- A robot arm's link is a rectangular aluminium tube, clamped flat to a joint flange by M4 screws that pass right through it. This part stands inside the tube round one screw and keeps the walls from caving in.
- Tube: 22.2 mm between the inner faces, walls 1.6 mm thick, screw holes 4.5 mm. Its height varies by up to 0.2 mm.
- A nylon plug inside the tube holds the part upright in an 8.3 mm hole while plug and part are pushed in together.
- Clamping force: 2 kN a screw. Four screws on a 34 mm circle then pass the joint's 27 N m by friction, at a coefficient of 0.2.
- The force is steady for years, in dry rooms.
- Eight to a robot, 200 a year.

The sleeve has to slide in between the walls and then take the screw's force. It is 22.0 mm long, short by the tube's 0.2 mm tolerance, and may be up to 0.1 mm shorter but no longer, so it never jams. The walls give by the little play that is left and then rest on it.

The outside is 7.8 mm, as thick as the plug's hole allows with easy play. The bore is 4.5 mm, like the tube's holes. Both ends have 0.3 mm chamfers, so no burr digs into the walls.

Between the chamfers each end bears on 20 mm², so 2 kN gives 99 MPa there and 63 MPa in the body. Nylon would creep under that and the screws would go slack, while 6061-T6 holds it.

A plain ring like this is turned from round bar and parted off. A countersink then cuts the bore's chamfer at the parted end, which plain tools don't reach in the first holding.

CAD program (CadQuery, mm):

```python
"""Link sleeve."""

import cadquery as cq

LINK_T = 25.4
LINK_WALL = 1.6
SLEEVE_D, SLEEVE_L = 8, LINK_T - 2 * LINK_WALL - 0.2  # short by the tube's tolerance
CLEAR = {2: 2.4, 2.5: 2.9, 3: 3.4, 4: 4.5, 5: 5.5}


def bush(outer, inner, length, edge=0.3):
    return (
        cq.Workplane("XY")
        .circle(outer / 2)
        .circle(inner / 2)
        .extrude(length)
        .faces("<Z or >Z")
        .edges()
        .chamfer(edge)
    )


result = bush(SLEEVE_D - 0.2, CLEAR[4], SLEEVE_L)
```
